- Keeps coolant spray and iron dust out of the switch compartment in a drilling machine's column foot.
- Datum: the centre of the switch plate. The window behind it runs from 66 mm left to 66 mm right and from 55 mm below to 72 mm above, with 16 mm corner radii.
- Round the window lies a flat rebate, 8 mm wide and 2 mm deep, with 24 mm outer corner radii.
- The plate is aluminium, 170 mm square and 3 mm thick. Four M4 screws, 73 mm to each side of the centre and 73 mm above and below it, draw it down on the milled face round the rebate.
- Water-based coolant and some oil reach the joint. The plate comes off now and then for work on the wiring.
- Yearly need: 300.

A thin plate held only at its corners needs a seal that yields easily; a solid rubber frame could bow it between screws 146 mm apart. I therefore use closed-cell NBR sponge, which takes up no coolant and stands oil.

The frame is cut in one piece from 3 mm sheet. In the 2 mm rebate it stands 1 mm proud, so the plate squeezes it by a third. The plate then meets the milled face, and tightening the screws further cannot crush the sponge.

Its inner edge follows the window. It is 7.75 mm wide, which leaves 0.25 mm to the rebate's outer wall, so it drops in without stretching. All four screws pass outside the frame. It needs no holes, and no screw opens a path through the seal.

The part in OpenSCAD (millimetres):

```openscad
// Switch gasket.

$fn = 192;

eps = 0.01;
LOOSE = 0.25;
PANEL_WINDOW = [-66, 66, -55, 72];
PANEL_WINDOW_R = 16;
PANEL_GASKET_W = 8;
PANEL_GASKET_T = 3;
PANEL_REBATE = 2;

width = PANEL_GASKET_W - LOOSE;

// The switches' window, grown so much all round.
module round_window(more = 0) {
    r = PANEL_WINDOW_R + more;
    hull()
        for (x = [PANEL_WINDOW[0] - more + r, PANEL_WINDOW[1] + more - r],
             y = [PANEL_WINDOW[2] - more + r, PANEL_WINDOW[3] + more - r])
            translate([x, y]) circle(r);
}

translate([0, 0, -PANEL_REBATE])
    difference() {
        linear_extrude(PANEL_GASKET_T) round_window(width);
        translate([0, 0, -eps])
            linear_extrude(PANEL_GASKET_T + 2 * eps) round_window();
    }
```
